- One of three idler gears between a sun and a fixed ring, in the fast stage of a servo reducer.
- Sun: 30 teeth, 11 mm wide. Ring: 66 teeth, 12 mm wide. Both are spur, module 0.8, 20°.
- Pin centre: 19.2 mm from the sun's axis.
- Runs on a needle cage of 8 mm outside diameter, round a 5 mm pin.
- Sits between two washers of 10 mm diameter, whose faces are 10 mm apart.
- Peak load: 7.2 N m at the sun, shared by three, so 200 N at each mesh. The teeth are bent both ways.
- Speed on the pin: 3,440 rpm, in grease.
- Each mesh may have up to 0.15 mm of play.
- Yearly need: 9,000.

The tooth count follows from the ring and sun: (66 - 30) / 2 = 18. At 20° that is just enough to avoid undercut.

Needles roll directly in the bore, so it must be as hard as a bearing race. The planet is turned and hobbed from 16MnCr5, case hardened, and ground in the bore. The core stays tough under teeth that bend both ways.

The bore is 8.02 mm, which gives the needles running play. Between bore and tooth root 2.2 mm of metal remains. The width is 9.7 mm, 0.3 mm less than the space between the washers, and it lies fully within both mating gears. At peak, 200 / (9.7 x 0.8) = 26 N/mm² before the form factor. Each tooth is 0.06 mm thinner than half the pitch, its share of the mesh play.

The part in build123d (millimetres):

```python
"""First planet."""

import math
from build123d import *

AXIS_HEIGHT = 50
SMALL_EDGE = 0.3
MODULE = 0.8
PRESSURE_ANGLE = 20
BACKLASH = 0.06
SUN_TEETH = 30
RING_ADDENDUM = 0.7  # short, to clear the planets' roots
WASHER, END_PLAY = 1, 0.3
CAGE_PLAY = 0.02  # F6, a planet's bore over its needles


class Stage:
    """The sizes of one planetary stage. at: the carrier's face; span: from there to the carrier plate."""

    def __init__(self, teeth, at, span, pin, pin_length, bore, washer, disc, plate, post, post_circle, screw, screw_length):
        vars(self).update(locals())
        self.ring_teeth = SUN_TEETH + 2 * teeth
        self.ratio = 1 + self.ring_teeth / SUN_TEETH
        self.pin_circle = MODULE * (SUN_TEETH + teeth)
        self.width = span - 2 * WASHER - END_PLAY
        self.ring_bore = MODULE * self.ring_teeth - 2 * RING_ADDENDUM
        self.planet_at = at + WASHER + END_PLAY / 2
        self.plate_at = at + span


FIRST = Stage(teeth=18, at=52, span=12, pin=5, pin_length=20, bore=8, washer=10, disc=49, plate=2.5, post=6, post_circle=40, screw=3, screw_length=20)


def polar(radius, angle):
    return radius * math.cos(math.radians(angle)), radius * math.sin(math.radians(angle))


def half_section(*points):
    """Half the section of a round piece, through (diameter, z). A third number chamfers that corner, a fourth rounds it."""
    with BuildSketch(Plane.XZ) as section:
        Polygon(*[(d / 2, z) for d, z, *_ in points], align=None)
        for d, z, *edge in points:
            if edge:
                corner = section.vertices().sort_by_distance((d / 2, z, 0))[0]
                chamfer(corner, edge[0]) if edge[0] else fillet(corner, edge[1])
    return section.sketch


def ring_section(bore, outside, length, inner_edge=0, outer_edge=0):
    inner, outer = [inner_edge] * bool(inner_edge), [outer_edge] * bool(outer_edge)
    return half_section((bore, 0, *inner), (outside, 0, *outer), (outside, length, *outer), (bore, length, *inner))


def involute(teeth, root, tip, thicker, turn=0):
    """Teeth between two radii, the first at the angle turn. thicker: what a tooth has over half the pitch."""
    pitch_radius, pressure = MODULE * teeth / 2, math.radians(PRESSURE_ANGLE)
    base = pitch_radius * math.cos(pressure)
    foot = max(root, base)

    def half(radius):
        roll = math.acos(min(base / radius, 1))
        return math.degrees((math.pi * MODULE / 2 + thicker) / (2 * pitch_radius) + math.tan(pressure) - pressure - math.tan(roll) + roll)

    edges, step = [], 360 / teeth
    for middle in (turn + k * step for k in range(teeth)):
        for side in (-1, 1):
            edges.append(Edge.make_three_point_arc(*(polar(r, middle + side * half(r)) for r in (foot, (foot + tip) / 2, tip))))
            if root < foot:
                edges.append(Edge.make_line(*(polar(r, middle + side * half(foot)) for r in (root, foot))))
        edges.append(Edge.make_three_point_arc(*(polar(tip, middle + side * half(tip)) for side in (-1, 0, 1))))
        edges.append(Edge.make_three_point_arc(*(polar(root, middle + a) for a in (half(foot), step / 2, step - half(foot)))))
    return Face(Wire(edges))


def tooth_gaps(teeth):
    """What the hob takes from a blank."""
    radius = MODULE * teeth / 2
    with BuildSketch() as gaps:
        Circle(radius + 2 * MODULE)
        add(involute(teeth, radius - 1.25 * MODULE, radius + 1.1 * MODULE, -BACKLASH), mode=Mode.SUBTRACT)
    return gaps.sketch


def at(station, spot=(0, 0), turn=0, flip=False):
    """A place on the drive: station along the axis, spot across it. flip turns the piece to face the other way."""
    return Plane(origin=(0, station, AXIS_HEIGHT), x_dir=(-1, 0, 0), z_dir=(0, 1, 0)).location * Location((*spot, 0), (0, 0, turn)) * Location((0, 0, 0), (0, 180 * flip, 0))


stage = FIRST

with BuildPart() as planet:
    revolve(ring_section(stage.bore + CAGE_PLAY, MODULE * (stage.teeth + 2), stage.width, SMALL_EDGE, SMALL_EDGE))
    extrude(tooth_gaps(stage.teeth), stage.width, dir=(0, 0, 1), mode=Mode.SUBTRACT)

result = planet.part
```
